- The payment housing on the front of a vending machine; it also carries the control console.
- Datum: the body's flat front on the machine's centreline, at floor level. Sizes are forward / up.
- Body: M6 bolts come from inside at x = ±105, 160 and 520 up. An opening behind the housing, x = ±88, from 215 to 555 up, passes cables.
- Payment door: 140 wide, from 204 to 559 up, centred, with a 5 mm gap all round. Its front face lies 98.5 forward; the banknote unit on it reaches 83 mm behind that face.
- Foot: a closing plate with its profile through 97 / 190, 57 / 152, 57 / 62 and 33 / 26.
- Console: stands on a top plate at 584 up. A customer leans on its edge, 149 forward, with 400 N.
- Indoors, within children's reach; 400 a year.

Cash needs a steel box, and one folded sheet gives its front, sides and rear flanges without corner seams. It is 1.5 mm DC01, laser-cut with six bends, then welded to its top and foot plates and powder-coated.

It stands 97 mm proud, so the banknote unit ends about 15 mm short of the body. It is 240 mm wide with the front corners cut back by 30 mm at 45°. That leaves a flat front of 180 mm round the 150 x 365 mm door opening.

The rear flanges turn inward by 28 mm and hide the bolts. They carry pressed-in M6 nuts, because 1.5 mm is too thin for a thread. The lean makes 400 N x 0.149 m = 60 N m. Over 360 mm between the bolt rows that is 165 N, or 83 N on each upper bolt.

The lower end is cut to the foot plate's profile. The cut edges of front and sides are broken before coating.

The part in build123d (millimetres):

```python
"""Pedestal. Folded from one sheet; its foot is cut to the kick plate.

The body's flat front lies at y = -305, and forward is -y; z = 0 is the floor.
"""

import math
from build123d import *

TORSO_FRONT = -305
TORSO_BACK = 230
SHEET = 1.5
CLINCH = {3: (4.2, 6.3, 1.5), 4: (5.4, 7.9, 2), 6: (8.7, 11, 4)}  # self-clinching nuts: hole, body and its height
PEDESTAL_HALF, PEDESTAL_FRONT, PEDESTAL_CUT, PEDESTAL_TOP = 120, -402, 30, 584
PEDESTAL_FLANGE, PEDESTAL_BOLT_X, PEDESTAL_BOLT_ZS = 28, 105, (160, 520)
KICK = [(PEDESTAL_FRONT, 190), (-362, 152), (-362, 62), (-338, 26)]
DOOR_HALF = 70
DOOR_ZS = (204, 559)
DOOR_GAP = 5
DOOR_T = 3
PLINTH_FOOT = 26


def tan(a):
    return math.tan(math.radians(a))


def both_sides(points):
    """A right half, closed by its mirror image."""
    return [*points, *((-x, y) for x, y in reversed(points) if x)]


def facing_front(y, z=0, x=0):
    return Plane((x, y, z), (1, 0, 0), (0, -1, 0)).location


def facing_back(x, z, y=TORSO_BACK):
    return Plane((x, y, z), (-1, 0, 0), (0, 1, 0)).location


def up(z):
    return Pos(0, 0, z)


def spot(place, x=0, y=0, z=0):
    return (place * Pos(x, y, z)).position


def normal(place):
    return spot(place, z=1) - place.position


SIDES = (-1, 1)
HIGH = (Align.CENTER, Align.CENTER, Align.MAX)
DOOR_Z = sum(DOOR_ZS) / 2
DOOR_FACE = facing_front(PEDESTAL_FRONT + SHEET - DOOR_T, DOOR_Z)
PEDESTAL_BOLTS = [facing_back(s * PEDESTAL_BOLT_X, z, TORSO_FRONT) for z in PEDESTAL_BOLT_ZS for s in SIDES]


def polygon(points, radius=0):
    with BuildSketch() as sketch:
        Polygon(*points, align=None)
        if radius:
            fillet(sketch.vertices(), radius)
    return sketch.face()


def rounded(w, h, radius):
    with BuildSketch() as sketch:
        RectangleRounded(w, h, radius)
    return sketch.face()


def folded(points, thick, radii):
    """Section of a folded sheet: one face runs through the points, the metal lies on its left; radii are the inner ones."""
    points = [Vector(p) for p in points]
    lefts = [(b - a).normalized().rotate(Axis.Z, 90) for a, b in zip(points, points[1:])]
    other = [p + (a + b) * (thick / (1 + a.dot(b))) for p, a, b in zip(points, [lefts[0], *lefts], [*lefts, lefts[-1]])]
    with BuildSketch() as sketch:
        Polygon(*(tuple(p)[:2] for p in (*points, *reversed(other))), align=None)
        for k in range(1, len(points) - 1):
            radius = radii[k - 1] if isinstance(radii, list) else radii
            inner, outer = (other[k], points[k]) if lefts[k - 1].cross(lefts[k]).Z > 0 else (points[k], other[k])
            fillet(sketch.vertices().sort_by_distance(outer)[0], radius + thick)
            fillet(sketch.vertices().sort_by_distance(inner)[0], radius)
    return sketch.face()


def slab(place, face, low, high):
    """The face, laid on the place and extruded from low to high along its z."""
    return Solid.extrude(place * up(low) * face, normal(place) * (high - low))


def pierce(windows=(), holes=()):
    """Routs windows (name, place, outline, from, to) and drills holes (places, diameter, depth, countersink) in the piece that is being built."""
    for _, place, outline, low, high in windows:
        add(slab(place, outline, low, high), mode=Mode.SUBTRACT)
    for places, d, depth, *sink in holes:
        with Locations(*(p * up(0.8) for p in places)):
            Cylinder(d / 2, depth + 0.8, align=HIGH, mode=Mode.SUBTRACT)
            if sink:
                Cone(d / 2, sink[0] / 2 + 0.8, (sink[0] - d) / 2 + 0.8, align=HIGH, mode=Mode.SUBTRACT)


side, cut = PEDESTAL_HALF, PEDESTAL_CUT
half = [(PEDESTAL_FLANGE - side, TORSO_FRONT), (-side, TORSO_FRONT), (-side, PEDESTAL_FRONT + cut), (cut - side, PEDESTAL_FRONT)]
slope, bend = (KICK[0][1] - KICK[1][1]) / (KICK[1][0] - KICK[0][0]), 2 * SHEET * tan(22.5)
high = KICK[0][1] + SHEET * math.hypot(1, slope)
low = high - cut * slope
with BuildPart() as pedestal:
    extrude(up(PLINTH_FOOT) * folded(both_sides(half), SHEET, SHEET), PEDESTAL_TOP - PLINTH_FOOT, dir=(0, 0, 1))
    knee = PEDESTAL_FRONT + cut + bend
    foot = [(2 * PEDESTAL_FRONT, low), (knee, low), (knee, KICK[0][1] - (cut + bend) * slope), *KICK[1:], (KICK[-1][0], 0), (2 * PEDESTAL_FRONT, 0)]
    extrude(Plane.YZ * polygon(foot), 2 * side, both=True, mode=Mode.SUBTRACT)
    for s in SIDES:
        facet = Plane((s * side, PEDESTAL_FRONT + cut, 0), (-s, -1, 0), (-1, s, 0))
        width = cut * math.sqrt(2)
        extrude(facet * polygon([(bend, low), (width - bend, high), (width + 5, high), (width + 5, 0), (bend, 0)]), 5, both=True, mode=Mode.SUBTRACT)
    with Locations((0, PEDESTAL_FRONT, high)):
        Box(2 * (side - cut) - 4, 10, high, align=HIGH, mode=Mode.SUBTRACT)
    pierce([("door opening", DOOR_FACE, rounded(2 * (DOOR_HALF + DOOR_GAP), DOOR_ZS[1] - DOOR_ZS[0] + 2 * DOOR_GAP, 3), -DOOR_T - 1, 1)], [(PEDESTAL_BOLTS, CLINCH[6][0], 2)])

result = pedestal.part
```
